Two of these run side by side under the main plate of a robot's suitcase gripper, so 3,000 are needed a year. Each ties the plate to the cylinders and guides below it. Measure from the middle of its length.

Six M8 screws come down through the plate and through this part into the cylinders, on the centre line at ±35, ±180 and ±250 mm. Six guide carriages hang from its underside, centred at ±80, ±135 and ±295 mm. Each carriage is 34 mm wide along the beam and has four M4 threads in a 26 mm square. When the jaws grip, each carriage pushes or pulls by 1.2 kN.

A sensor bracket stands 319 mm from the middle at one end. The gripper counts against the robot's payload, so keep the mass down.

I use 6061 box section, 50 mm wide, 75 mm high and 4 mm thick, sawn to 626 mm, drilled and anodised. It weighs about 1.6 kg. The outermost carriage hangs 45 mm beyond the last M8 screw: 1.2 kN × 45 mm on 18,800 mm³ is 3 MPa, so the box hardly bends.

The M8 screws pass through 9 mm holes in both walls and clamp plate, box and cylinder together. The carriages' M4 screws bear on the inside of the lower wall. Each has a 4.5 mm hole there and a 9 mm hole above it in the upper wall, through which screw and key go in.

The length just covers the outer carriages, whose edges lie at 312 mm, and leaves 6 mm to the bracket. The price is that the outermost access holes come within 0.5 mm of the beam's end. That strip carries no load.

CAD program (FreeCAD, mm):

```python
"""Beam."""

import FreeCAD as App
import Part
from FreeCAD import Vector

CLEAR = {3: 3.4, 4: 4.5, 5: 5.5, 6: 6.6, 8: 9, 10: 11, 12: 13.5, 16: 17.5, 20: 22, 24: 26}
BEAM, BEAM_L = (50, 75, 4), 626
UNIT_X, UNIT_STAGGER = (-215, 0, 215), 35
TRACK_HOLES = (26, 26)  # in the carriage of a profile rail of size 15 to ISO 12090-1
TRACK_X = -80


def corners(size, about=(0, 0)):
    return [(about[0] + u * size[0] / 2, about[1] + v * size[1] / 2) for u, v in ((-1, -1), (1, -1), (1, 1), (-1, 1))]


def box_tube(size, start, end):
    """A length of rectangular tube along x, standing on z = 0."""
    w, h, wall = size
    length = end - start
    outside = Part.makeBox(length, w, h, Vector(start, -w / 2, 0))
    outside = outside.makeFillet(1, [e for e in outside.Edges if e.BoundBox.XLength > length / 2])
    inside = Part.makeBox(length + 2, w - 2 * wall, h - 2 * wall, Vector(start - 1, wall - w / 2, wall))
    return outside.cut(inside)


def drilled(points, d, bottom, top):
    """Upright cylinders that drill holes from bottom to top."""
    return [Part.makeCylinder(d / 2, top - bottom, Vector(x, y, bottom)) for x, y in points]


SLIDE_SCREWS = [(x + way * UNIT_STAGGER, 0) for x in UNIT_X for way in (-1, 1)]
CARRIAGE_SCREWS = [p for x in UNIT_X for way in (-1, 1) for p in corners(TRACK_HOLES, (x + way * TRACK_X, 0))]

width, height, wall = BEAM
beam = box_tube(BEAM, -BEAM_L / 2, BEAM_L / 2)
holes = drilled(SLIDE_SCREWS, CLEAR[8], -1, height + 1)
holes += drilled(CARRIAGE_SCREWS, CLEAR[4], -1, wall + 1)
holes += drilled(CARRIAGE_SCREWS, 9, height - wall - 1, height + 1)  # the screws go in through the top

result = beam.cut(holes)
Part.show(result)
```
